- Racing quadcopters often land on their backs. This part then keeps the ground away from the video antenna and shades the camera from above.
- Datum: centre of the top plate's upper face, y to the nose, z up.
- It sits on that flat face. Fixings: M3 at (±14, 27), with heads 5.7 mm across, and M2 at (0, 11).
- Upside down, the craft rests on this part and on two propellers, at worst on the rear ones' nuts at y = −73.5, z = 2.7. The antenna's holder reaches z = 8.2 at y = −43.
- The camera lies below and reaches ahead of the plate's front edge at y = 30.5.
- Height available: 40 mm.
- Load: landings of a 0.55 kg craft, again and again, without cracking.
- 1,500 a year, outdoors.

The line from the rear nuts over the antenna's holder reaches about z = 21 at y = 26, so the tip must stand higher than that. I make it 31.8 mm, which leaves over 3 mm at the antenna and allows for some bending.

TPU gives way and springs back where a hard fin would crack. Moulding suits the curved shape: the blade narrows steadily from a root about 14 mm wide to its tip, so it draws straight out of the mould.

The base is 3 mm thick and runs forward to y = 38.4 as a visor over the camera. Its upper face steps down by 0.7 mm there. A 1.5 mm fillet joins blade and base, where bending is greatest.

A core from below hollows the blade for 18 mm, so that the root is not one thick lump that sinks as it cools. The M3 heads sit in recesses 0.5 mm deep.

The part in CadQuery (millimetres):

```python
"""Fin."""

import math
import cadquery as cq

POST_X, POST_Y = 14, 27  # M3 screws, one on each side
M3_CLEAR = 3.2
M2_CLEAR = 2.2
FIN_BASE_T, FIN_SCREW_Y, VISOR_STEP, FIN_BLEND, FIN_RECESS_D, FIN_RECESS = 3, 11, 0.7, 1.5, 6.4, 0.5
FIN_HALF = [(3, 7.2, 3), (7, 16, 6), (13, 21.4, 10), (18.9, 24.2, 2), (18.6, 31.2, 3), (12.4, 34.2, 2), (10, 38.4, 1)]
VISOR_HALF = [(9.3, 30.8, 1), (14, 36.4, 0), (14, 40, 0)]
FIN_ROWS = [(2, 15.6, 35, 7.5), (4.5, 17.6, 33.9, 6.5), (10.5, 19.9, 32, 4.9), (18, 21.6, 30.2, 3.2), (25, 22.9, 28.9, 2.5), (31.3, 23.9, 28, 2.2)]
FIN_CORE = [(0, 20, 31, 3.6), (10.5, 21.8, 28.6, 2.4), (18, 23.3, 27.2, 1.1)]


def both_sides(half):
    """The right half of an outline, rear to front, and its mirror image."""
    return half + [(-x, *rest) for x, *rest in half[::-1] if x]


def corner_arcs(corners):
    """For each corner of an outline: where its radius starts, its middle and its end."""
    arcs = []
    for k, (x, y, r) in enumerate(corners):
        here = cq.Vector(x, y)
        a, b = ((cq.Vector(*corners[i % len(corners)][:2]) - here).normalized() for i in (k - 1, k + 1))
        half = a.getAngle(b) / 2
        arcs.append((here + a * (r / math.tan(half)), here + (a + b).normalized() * (r / math.sin(half) - r), here + b * (r / math.tan(half))))
    return arcs


def outline(corners, height=0):
    """A closed outline with rounded corners, at a height."""
    arcs = corner_arcs(corners)
    first = arcs[-1][2]
    sketch = cq.Workplane("XY", origin=(0, 0, height)).moveTo(first.x, first.y)
    for (x, y, r), (start, middle, end) in zip(corners, arcs):
        sketch = sketch.lineTo(start.x, start.y)
        if r:
            sketch = sketch.threePointArc((middle.x, middle.y), (end.x, end.y))
    return sketch.close()


def fin_section(height, rear, front, half):
    """A flat back with round corners, and flanks that curve to a pointed front."""
    corner = 0.3 + 0.2 * half
    corners = both_sides([(half, rear, corner), (0.85 * half, (rear + front) / 2 + corner, half), (0, front + 0.3, 0.4)])
    return outline(corners, height).val()


def make_fin():
    height, rear, front, half = FIN_ROWS[-1]
    fin = (
        cq.Workplane("XY")
        .box(4 * POST_X, 4 * POST_Y, FIN_BASE_T, centered=(True, True, False))
        .union(cq.Solid.makeLoft([fin_section(*row) for row in FIN_ROWS]))
    )
    deck = fin.faces("|Z").faces(">Z[-2]").val()
    fin = fin.newObject(deck.innerWires()[0].Edges()).fillet(FIN_BLEND)
    deck = fin.faces("|Z").faces(">Z[-2]").val()
    fin = fin.intersect(outline(both_sides(FIN_HALF)).extrude(height))

    rim = outline(both_sides(FIN_HALF), FIN_BASE_T).val()
    fin = (
        fin.edges()
        .filter(lambda edge: rim.distance(cq.Vertex.makeVertex(*edge.positionAt(0.5).toTuple())) < 0.4)
        .chamfer(0.4)
    )

    visor = (
        outline(both_sides(VISOR_HALF), FIN_BASE_T)
        .extrude(-VISOR_STEP)
        .intersect(cq.Workplane(obj=cq.Solid.extrudeLinear(deck, cq.Vector(0, 0, -VISOR_STEP))))
    )
    crown = cq.Solid.makeLoft([fin_section(*FIN_ROWS[-1]), fin_section(height + 0.5, rear + 0.6, front - 0.5, half - 0.5)])
    core = cq.Solid.makeLoft([fin_section(*row) for row in FIN_CORE], True)
    return (
        fin.cut(visor)
        .union(crown)
        .cut(core)
        .copyWorkplane(cq.Workplane("XY", origin=(0, 0, FIN_BASE_T)))
        .pushPoints([(POST_X, POST_Y), (-POST_X, POST_Y)])
        .cboreHole(M3_CLEAR, FIN_RECESS_D, FIN_RECESS)
        .pushPoints([(0, FIN_SCREW_Y)])
        .hole(M2_CLEAR)
    )


result = make_fin()
```
